Two latches slide on the inside of a quadcopter's belly cover, and something must hold them down while wires run close above; 2,000 a year. From the midpoint between the latches (x forward, y sideways, mm), it rests on two 3 mm sleeves at (0, ±7.8) and two bosses at (0, ±16.8), all 5.0 high and each with an M2 screw and nut, over latches 4.7 high. When the cover closes, two fixed catches pass down through its plane, each 8 wide in x and spanning y 10.5 to 14 on either side. Duct walls of 47.8 radius stand about (-15, ±65.4). The cover's pull reaches it through the tops of the latches.

The job is a flat bridge, so I cut it from 1.5 mm phenolic laminate. The sheet is stiff for its weight and does not conduct, which suits the wires above. Drilling and milling the outline in one set-up keeps the holes true to the edges.

Four 2.2 mm holes match the screws. The inner pair sits right over the latches, so the plate is held down where they push up on it. Two windows of 10.4 x 4.7 mm let the catches through, with 1.2 mm to spare at each end and 0.6 mm at each side.

The plate is 14 mm wide over the latches and 38.6 mm long. Its ends taper to 3.2 mm, because a square corner at (-7, 19.3) would lie 1 mm inside the duct wall.

CAD program (build123d, mm):

```python
"""Latch keeper."""

from math import radians, sin, tan
from build123d import *

M2_CLEAR = 2.2
PLATE_ROUND = 1.1
CATCH_W, CATCH_NOSE_Y, CATCH_STEM_Y = 8, 10.5, (12.2, 14)
GUIDE_Y = 7.8
KEEPER_SCREW_Y, KEEPER_T = 16.8, 1.5


def pair(point):
    """A point and its image on the right side."""
    return [tuple(point), (point[0], -point[1], *point[2:])]


def both_sides(points):
    """A closed outline, or a set of corners, from its left half."""
    return [*points, *(pair(p)[1] for p in reversed(points) if p[1])]


def shape(points, radius=0, plane=Plane.XY):
    """A face through these corners, all rounded by radius."""
    turning = sum(a[0] * b[1] - b[0] * a[1] for a, b in zip(points, [*points[1:], points[0]]))
    corners = [Vector(p) for p in (points if turning > 0 else points[::-1])]
    if not radius:
        return plane * Face(Wire.make_polygon(corners))
    rounds = []
    for before, corner, after in zip([corners[-1], *corners], corners, [*corners[1:], corners[0]]):
        u, v = (before - corner).normalized(), (after - corner).normalized()
        half = radians(u.get_angle(v)) / 2
        r = min(radius, 0.48 * tan(half) * min((before - corner).length, (after - corner).length))
        rounds.append((corner + u * (r / tan(half)), corner + (u + v).normalized() * (r / sin(half) - r), corner + v * (r / tan(half))))
    edges = [e for a, b in zip(rounds, [*rounds[1:], rounds[0]]) for e in (Edge.make_three_point_arc(*a), Edge.make_line(a[2], b[0]))]
    return plane * Face(Wire(edges))


KEEPER_HOLES = [*pair((0, KEEPER_SCREW_Y)), *pair((0, GUIDE_Y))]


def keeper_outline():
    return shape(both_sides([(-7, 15), (-1.6, KEEPER_SCREW_Y + 2.5), (1.6, KEEPER_SCREW_Y + 2.5), (7, 15)]), 1)


with BuildPart() as part:
    with BuildSketch():
        add(keeper_outline())
        with Locations(*pair((0, (CATCH_NOSE_Y + CATCH_STEM_Y[1]) / 2))):
            RectangleRounded(CATCH_W + 2.4, CATCH_STEM_Y[1] - CATCH_NOSE_Y + 1.2, PLATE_ROUND, mode=Mode.SUBTRACT)
        with Locations(*KEEPER_HOLES):
            Circle(M2_CLEAR / 2, mode=Mode.SUBTRACT)
    extrude(amount=KEEPER_T)

result = part.part
```
